A ricer's lever drives a round plate into a cup. This link joins the two and lets the plate swing. Datum: the axis of the link's 5 mm pivot pin.

- Lever: a channel 18 mm wide inside, its half-round roof about 11 mm above the pin at the crown and its lower edges about 7 mm below it.
- The link must turn on the pin, and stop itself against the roof at 37 degrees from square when the plate swings toward the lever's hinge, and at about 24 degrees the other way.
- Plate: its upper face is 66.3 mm below the pin. Two flat lands lie on a line parallel to the pin, 26 to 36 mm either side of the centre and 15 mm wide.
- Thrust: 920 N, pin to plate.
- Food, steam and dishwasher detergent reach all of it.
- 100,000 a year.

Two lands far apart and one narrow channel call for an A shape. I fold it from one strip of 1.52 mm quarter-hard 304, 14.5 mm wide and about 26 mm across the tongues at its middle, so it needs no joint at the top.

The cheeks are 13 mm across and bear on the pin with 920 / (2 × 1.52 × 5) = 61 MPa. From 6.4 mm below the pin the legs spread at 17 degrees, down to flat feet that end 36 mm from the centre. A 1.5 mm high rib stiffens each leg and fades out toward the foot.

The bridge stands 6.3 mm above the pin, which keeps the pin's hole on the flat of the cheeks, 0.5 mm clear of the bend. Two tongues, 5 mm wide, run out from the bridge to 14 and 12 mm from the pin and meet the roof at the two angles. The longer one is turned down to land squarely. The holes are pierced in line after folding.

The part in CadQuery (millimetres):

```python
"""Yoke."""

from math import cos, radians, sin, tan
import cadquery as cq

SHEET = 1.52
CUP_T = 0.76
DISC_T = 1.21
HINGE_Z = 64.5
ARM, ARM_RISE = 58.5, 4  # from the hinge to the plunger pin
SHUT = 1
REACH = HINGE_Z + ARM * sin(radians(SHUT)) + ARM_RISE - CUP_T - DISC_T  # the plate lands on the pierced disc that lies on the cup's floor when the lever is shut
LEG_W, LEG_ANGLE = 14.5, 17
LEG_RIB_AT, LEG_RIB_R, LEG_RIB_H = 8.7, 6, 1.5  # below the knee, radius, height
LEG_RIB_L, LEG_RIB_FADE = 48, 1.8  # the rib fades out toward the foot
YOKE_W, YOKE_TOP, YOKE_BEND = 13, 6.3, 1.6  # cheeks and bridge inside the lever; the pin's hole lies on the flat, clear of the bend
KNEE = 6.4  # the legs spread from here, clear of the lever's edges over the whole swing
TONGUE_W, TONGUE_ENDS, TONGUE_ROOT = 5, (-12, 14), 1.5  # the bridge's two tongues end the swing on the lever's back
TONGUE_AT, TONGUE_DROP, TONGUE_BEND = 8.5, 27, 5  # the longer one, toward the lever's hinge, aims the plate into the cup and is turned down, to land squarely
FOOT_Y, FOOT_CORNER = 36, 4
PLATE_T = 1.21
PLUNGER_PIN_D = 5
PIN_PLAY = 0.3
PLUNGER_HOLE = PLUNGER_PIN_D + PIN_PLAY


def capsule(length, r):
    """A rod along x with ball ends, whose crest makes a pressed rib."""
    end, diagonal = length / 2, r * sin(radians(45))
    return (
        cq.Workplane("XY")
        .moveTo(-end - r, 0)
        .threePointArc((-end - diagonal, diagonal), (-end, r))
        .lineTo(end, r)
        .threePointArc((end + diagonal, diagonal), (end + r, 0))
        .close()
        .revolve(360, (0, 0, 0), (1, 0, 0))
    )


def yoke_form(inset):
    """The solid that bridge, cheeks, legs and feet enclose, with a rib on each leg."""
    foot = PLATE_T + SHEET - REACH - inset
    cheek = YOKE_W / 2 - inset
    knee = -KNEE - inset * tan(radians(LEG_ANGLE / 2))
    side = [(cheek, YOKE_TOP - inset), (cheek, knee), (cheek + (knee - foot) * tan(radians(LEG_ANGLE)), foot),
            (FOOT_Y + 15, foot), (FOOT_Y + 15, foot - 20)]
    form = (
        cq.Workplane("YZ")
        .polyline(side[::-1] + [(-y, z) for y, z in side])
        .close()
        .extrude(LEG_W + 2, both=True)
        .edges("|X")
        .edges(cq.selectors.BoxSelector((-LEG_W, -FOOT_Y, foot - 1), (LEG_W, FOOT_Y, 0)))
        .fillet(YOKE_BEND + inset)
    )

    drop = radians(TONGUE_DROP)
    above = (
        cq.Workplane(cq.Plane((TONGUE_AT, 0, YOKE_TOP), (cos(drop), 0, -sin(drop)), (sin(drop), 0, cos(drop))))
        .workplane(offset=-inset)
        .rect(4 * LEG_W, 4 * YOKE_W)
        .extrude(20)
    )
    form = form.cut(above)
    form = form.edges("|Y").edges(">Z").edges(">X").fillet(TONGUE_BEND - inset)
    form = form.edges("|X").edges(">Z").fillet(YOKE_BEND + SHEET - inset)

    leg = cq.Location((0, YOKE_W / 2, -KNEE), (LEG_ANGLE - 90, 0, 0))
    rib = (
        leg
        * cq.Location((0, LEG_RIB_AT, LEG_RIB_H - LEG_RIB_R), (-LEG_RIB_FADE, 0, 0))
        * cq.Location((0, LEG_RIB_L / 2, 0), (0, 0, 90))
    )
    rod = cq.Workplane(obj=capsule(LEG_RIB_L, LEG_RIB_R - inset).val().moved(rib))
    return form.union(rod).union(rod.rotate((0, 0, 0), (0, 0, 1), 180))


top = cq.Workplane("XY", origin=(0, 0, YOKE_TOP))
tongues = (
    top.center(sum(TONGUE_ENDS) / 2, 0)
    .slot2D(TONGUE_ENDS[1] - TONGUE_ENDS[0], TONGUE_W)
    .extrude(-YOKE_TOP - REACH)
)
outline = (
    top.rect(LEG_W, 2 * FOOT_Y)
    .extrude(-YOKE_TOP - REACH)
    .edges("|Z")
    .fillet(FOOT_CORNER)
    .union(tongues)
    .edges("|Z")
    .edges(cq.selectors.BoxSelector((-LEG_W / 2 - 1, -TONGUE_W, -REACH), (LEG_W / 2 + 1, TONGUE_W, YOKE_TOP)))
    .fillet(TONGUE_ROOT)
)

yoke = (
    yoke_form(0)
    .cut(yoke_form(SHEET))
    .intersect(outline)
    .cut(cq.Workplane("XZ").circle(PLUNGER_HOLE / 2).extrude(YOKE_W, both=True))
)

result = yoke
```
